This part holds one hub motor of an indoor robot and lets it ride up and down. All heights are from the axle's centre.

It runs on two upright posts, 78 mm apart along travel, through four flanged bushes, 14 mm outside and 11 long. Their flanges, 1 thick, end 32.5 below, where rubber washers stop the droop, and 69.5 above, where springs bear. The axle is 17 mm with level flats 14 apart; the flats are 26.5 long. A bar 50 × 25 × 10 is pulled up against the lower flat by two M6 screws, 32 apart. A rubber buffer with an M6 stud, 10 long, stands in the middle of the top.

Along travel there are 108 mm. The tyre pushes up with 187 N, 51 mm outboard of the posts, and the axle turns with up to 12 N m. We build 4,000 a year.

The axle must stand square to the posts, so I mill notch, axle slot and both bush bores in one set-up from below. The blank is sawn from 25 × 100 aluminium flat bar, 100 long, which fits the 26.5 mm flats and leaves 4 mm at each end of the space.

The height sets the bushes' centres 89 mm apart. The tyre's offset then presses them with 187 × 51 / 89 = 107 N at top and bottom. At friction 0.1 that is 21 N of drag, enough to damp the wheel and too little to hold it up.

The roof of a slot 17.2 wide stands on the upper flat. The notch below is 52 wide and ends 6.5 under the axle's centre, so the bar meets the flat 0.5 before it would meet the notch. The M6 threads are 15 deep. Round each bush bore at least 4 mm of wall remains.

The part in build123d (millimetres):

```python
"""Wheel slider. Runs on four bushes, and stands on the upper flat of a motor's axle; the clamp lies in the notch under it.
z = 0 is the slider's underside, 31.5 under the axle's centre; y runs along travel. SLIDER_Z and AXLE_Z are heights above the floor."""

from math import cos, radians, sin
from build123d import *

WHEEL_D = 165
AXLE_D = 17
AXLE_FLATS = 14
SLIDER = (25, 100, 100)
SLIDER_Z = 51
SLIDER_NOTCH = (52, 25)
CLAMP_SCREW_Y = 16
GUIDE_PITCH = 78
BUSH_D = 14
END_THREAD, END_DRILL = 15, 19
AXLE_Z = WHEEL_D / 2


def around(r, angle, z=0):
    """A point at a radius from the body's axis."""
    return Vector(r * sin(radians(angle)), -r * cos(radians(angle)), z)


def figure(*points):
    """A face bounded by lines; a list of three points is an arc, and a third number rounds that corner."""
    runs = [p if isinstance(p, list) else [p[:2]] for p in points]
    with BuildSketch() as sketch:
        with BuildLine():
            for run, following in zip(runs, runs[1:] + runs[:1]):
                if len(run) == 3:
                    ThreePointArc(*run)
                if (Vector(run[-1]) - Vector(following[0])).length > 1e-6:
                    Line(run[-1], following[0])
        make_face()
        for p in points:
            if isinstance(p, tuple) and len(p) == 3:
                fillet(sketch.vertices().sort_by_distance(p[:2])[0], p[2])
    face = sketch.face()
    return face if face.normal_at().Z > 0 else -face


def turned(*points, start=0, end=360):
    """A profile of (r, z) revolved about z between two angles."""
    with BuildPart() as body:
        with BuildSketch(Plane((0, 0, 0), around(1, start), around(1, start - 90))):
            add(figure(*points))
        revolve(axis=Axis.Z, revolution_arc=end - start)
    return body.part


def holes(d, points):
    """Cuts round holes in the open sketch. Tapped holes are drawn at the thread's diameter."""
    with Locations(*[tuple(p)[:2] for p in points]):
        Circle(d / 2, mode=Mode.SUBTRACT)


def tapped(at, way, d, pitch, depth, drilled):
    """The room of a blind tapped hole: the thread, the tap drill under it and the drill's point."""
    core = (d - pitch) / 2
    return turned((0, 0), (d / 2, 0), (d / 2, depth), (core, depth), (core, drilled), (0, drilled + 0.6 * core)).moved(Plane(at, z_dir=way).location)


width, _, height = SLIDER
with BuildPart() as slider:
    with BuildSketch():
        Rectangle(*SLIDER[:2])
        holes(BUSH_D, [(0, -GUIDE_PITCH / 2), (0, GUIDE_PITCH / 2)])  # H7, reamed through
    extrude(amount=height)
    chamfer(slider.edges().filter_by(GeomType.CIRCLE), 0.5)
    with BuildSketch(Plane.YZ):
        Rectangle(*SLIDER_NOTCH, align=(Align.CENTER, Align.MIN))
        Rectangle(AXLE_D + 0.2, AXLE_Z + AXLE_FLATS / 2 - SLIDER_Z, align=(Align.CENTER, Align.MIN))
    extrude(amount=width / 2, both=True, mode=Mode.SUBTRACT)
    add([tapped((0, y, SLIDER_NOTCH[1]), (0, 0, 1), 6, 1, END_THREAD, END_DRILL) for y in (-CLAMP_SCREW_Y, CLAMP_SCREW_Y)], mode=Mode.SUBTRACT)
    add(tapped((0, 0, height), (0, 0, -1), 6, 1, END_THREAD, END_DRILL), mode=Mode.SUBTRACT)

result = slider.part
```
